- Removable strip that holds the top edge of a window pane from the room side, through a soft wedge gasket.
- Datum: h from the floor of the sash rail's rebate toward the glass's middle, y outward from the sash's room face.
- Rail: a ridge 1 high at y = 0 to 1.5; a hook whose lip covers h = 2.1 to 3.5 from y = 7 back to its post at y = 9.
- Glass: room face at y = 12.5. The gasket needs 2.5 mm, and a lip to hook its barb under, 6 mm from the sight line at h = 22.
- Side beads: 476 mm apart, flush at y = 0.
- Fitted by hand after glazing, without screws; removable to change the glass.
- Steam indoors; white coat of about 0.08 mm.
- 30,000 a year.

It must clip in and still push back on the gasket, so the section is an open channel that can flex. It is extruded in 6063-T6 with 1.4 mm walls, sawn square and powder coated.

The foot goes in toe first: its toe reaches 1.5 mm under the rail's hook. The heel then snaps in behind the ridge, with 0.7 mm of catch. The gasket's push tilts the bead further into the hook, so pressing the gasket in locks it.

The front wall rests on the ridge and runs flush to the sight line. From there a wall goes back 10 mm, which leaves the gasket its 2.5 mm, and turns toward the rail in a 6 mm lip for the barb.

At 475.4 mm it has 0.3 mm of play at each end, room for the coat and for dropping it between the side beads.

The model, in FreeCAD:

```python
"""Top bead, along X about its middle. The brief's y = 0 lies at Y = 26 and its h = 0 at Z = 40; h grows with Z."""

import FreeCAD as App
import Part
from FreeCAD import Vector

WIDTH = 600
WALL, THICK_WALL, CORNER_R = 1.5, 2, 0.4
FACE_Y = 18
GROOVE_H = 3
SEAL_GAP = 3
INNER_SEAL = FACE_Y + THICK_WALL  # Y of the floor of the seal groove in the window's frame
SASH_Y = INNER_SEAL + GROOVE_H + SEAL_GAP
SIGHT_U = 62
BEAD_U, BEAD_DEPTH, BEAD_WALL = 41, 10, 1.4
BEAD_LIP = 6
BEAD_FOOT = 8.5
BARB = 0.7
BARB_L = 2
BEAD_FIT = 0.3  # play at each square end of a bead

back, barb, toe, sole = SASH_Y + BEAD_DEPTH, SASH_Y + WALL + 0.1, SASH_Y + BEAD_FOOT, BEAD_U - BARB
half_length = WIDTH / 2 - SIGHT_U - BEAD_FIT


def extrude_profile(points):
    corners = [Vector(-half_length, y, z) for y, z in points]
    face = Part.Face(Part.makePolygon(corners + corners[:1]))
    return face.extrude(Vector(2 * half_length, 0, 0))


bead = extrude_profile([
    (SASH_Y, BEAD_U),
    (barb + BEAD_WALL, BEAD_U),
    (barb + BEAD_WALL, BEAD_U + BEAD_WALL),
    (SASH_Y + BEAD_WALL, BEAD_U + BEAD_WALL),
    (SASH_Y + BEAD_WALL, SIGHT_U - BEAD_WALL),
    (back - BEAD_WALL, SIGHT_U - BEAD_WALL),
    (back - BEAD_WALL, SIGHT_U - BEAD_LIP),
    (back, SIGHT_U - BEAD_LIP),
    (back, SIGHT_U),
    (SASH_Y, SIGHT_U),
])
long_edges = [e for e in bead.Edges if e.BoundBox.XLength > half_length]
bead = bead.makeFillet(CORNER_R, long_edges)

foot = extrude_profile([
    (barb, sole),
    (toe - BARB_L, sole),
    (toe, BEAD_U),
    (toe, sole + BEAD_WALL),
    (barb, sole + BEAD_WALL),
])

result = bead.fuse(foot).removeSplitter()
Part.show(result)
```
